- Cushions the wrist strap of a hand exoskeleton against the skin.
- The strap is webbing 15 mm wide and 1 mm thick. It lies on an arc of 85 mm radius, measured to its middle line, and pulls with up to 70 N.
- Hook tape, 1.5 mm thick and as wide as the strap, is sewn to the strap's outer side. At 19.7 mm each way from the pad's middle it is narrowed to 8.6 mm over a length of 10 mm, which leaves the strap's edges bare there.
- The strap's free end closes over the hook tape, so nothing may stand above the tape.
- The pad must stay in place along the strap, yet come off by hand for cleaning.
- Sweat, skin oils and wipes.
- One for each device, 20 a year.

Silicone bears skin, sweat and wiping, and it is soft enough to be its own clip. The pad is pressed in a two-part mould; the undercut tabs flex off it.

The sole is 23 mm wide, 68 mm long and 2.6 mm thick, and is moulded to the strap's curve so that it doesn't buckle. At 70 N the pressure is 70/(85 x 23) = 0.036 N/mm². The bare 15 mm strap would give 0.055.

Two pairs of tabs, each 9 mm long, reach round the strap's edges in the 10 mm notches, so the hook tape itself stops the pad from creeping. Each pair leaves 9 mm free between its tips for the 8.6 mm of tape. The slot under the tabs is 0.7 mm high for 1 mm webbing, which pinches it. The webbing lifts the tabs by the missing 0.3 mm, so they are 1.5 mm thick, the same as the hook tape, and lie level with it once they are on the strap. Tabs that were level as moulded would be 1.8 mm thick. On the webbing they would stand 1.8 - 1.5 = 0.3 mm above the tape, and the strap wouldn't close flat over them. The sole's corners are rounded at R5.

CAD program (build123d, mm):

```python
"""Wrist pad."""

from math import degrees
from build123d import *

WEB_W = 15
WEB_T = 1
ARCS = {"wrist": 85, "palm": 95}
HOOK_T = 1.5
PAD_W, PAD_T, PAD_TAB_W, PAD_TAB_AT, PAD_TAB_GAP, PAD_PINCH = 23, 2.6, 9, 0.29, 9, 0.3
PADS = {"wrist": (68, 0), "palm": (90, 3)}  # length, and shift from the strap's middle toward the little finger


def rounded(points, radius):
    with BuildSketch() as face:
        with BuildLine():
            Polyline(*points, close=True)
        make_face()
        fillet(face.vertices(), radius)
    return face.sketch


def box(xs, ys, radius=0):
    corners = [(xs[0], ys[0]), (xs[1], ys[0]), (xs[1], ys[1]), (xs[0], ys[1])]
    if radius:
        return rounded(corners, radius)
    with BuildSketch() as face:
        with BuildLine():
            Polyline(*corners, close=True)
        make_face()
    return face.sketch


name = "wrist"

length, arc, seat = PADS[name][0], ARCS[name], WEB_T / 2
axis = Axis((0, 0, arc), (1, 0, 0))
with BuildSketch(Plane.XZ) as sole:
    add(box((-PAD_W / 2, PAD_W / 2), (seat, seat + PAD_T), 1))
with BuildSketch(Plane.XZ) as hooks:
    # The webbing lifts the tabs by PAD_PINCH, which brings them level with the hook tape
    add(box((-PAD_W / 2 + 0.5, PAD_W / 2 - 0.5), (PAD_PINCH - seat - HOOK_T, seat + 1.6), 1.5))
    add([box((-WEB_W / 2 - 0.4, WEB_W / 2 + 0.4), (PAD_PINCH - seat, seat)), box((-PAD_TAB_GAP / 2, PAD_TAB_GAP / 2), (-5, 5))], mode=Mode.SUBTRACT)
with BuildPart() as pad:
    revolve(sole.sketch.rotate(axis, -35), axis, 70)
    with BuildSketch():
        RectangleRounded(PAD_W + 0.2, length, 5)
    extrude(amount=20, both=True, mode=Mode.INTERSECT)
    for along in (-PAD_TAB_AT * length, PAD_TAB_AT * length):
        revolve(hooks.sketch.rotate(axis, degrees((along - PAD_TAB_W / 2) / arc)), axis, degrees(PAD_TAB_W / arc))

result = pad.part
```
